Each handle of a rescue buoy has a small button panel, and its three screw heads lie flush in the top face. Please design the label that hides them from sand and idle fingers. A service crew must be able to take it off to reach the screws.

The panel's outline, in mm from the buoy's centre line and tail, is an arc through (193, 786), (233, 767), (266, 743), then corners at (248, 727) and (222, 727), all rounded by 2. Its top edge is rounded off by 0.8. Two button bezels, 17 across, stand on the top face at (220, 759) and (242, 743). The other handle's panel is the mirror image. Wet hands rub over the label, in sun and salt water. The yearly need is 2,000, half for each side.

A label that hides screws has to lie flat, stay put and still peel off. I use 0.5 mm polycarbonate film on adhesive tape. It is stiff enough to bridge the screw recesses, and it bends when someone lifts a corner.

The outline is the panel's own, drawn in by 0.9 mm. The panel's edge rounding takes 0.8 mm, so the film ends on the flat and no edge hangs over the curve for a hand to catch. The two holes are 17.6 mm, which leaves 0.3 mm round each bezel.

It is a plain flat shape with no features in its thickness. Turned over, it fits the mirrored panel, so one cutting die serves both sides and only the taped face differs.

The part in CadQuery (millimetres):

```python
"""Pod overlay."""

import cadquery as cq

POD_OUTLINE = [(193, 786), (233, 767), (266, 743), (248, 727), (222, 727)]
OVERLAY_THICK = 0.5
POD_BUTTONS = [(220, 759), (242, 743)]
BEZEL_D = 17
CORNER_R = 2
INSET = 0.9


result = (
    cq.Workplane("XY")
    .moveTo(*POD_OUTLINE[0])
    .threePointArc(POD_OUTLINE[1], POD_OUTLINE[2])
    .lineTo(*POD_OUTLINE[3])
    .lineTo(*POD_OUTLINE[4])
    .close()
    .offset2D(-INSET)
    .extrude(OVERLAY_THICK)
    .edges("|Z")
    .fillet(CORNER_R - INSET)
    .faces(">Z")
    .workplane(origin=(0, 0, 0))
    .pushPoints(POD_BUTTONS)
    .hole(BEZEL_D + 0.6)
)
```
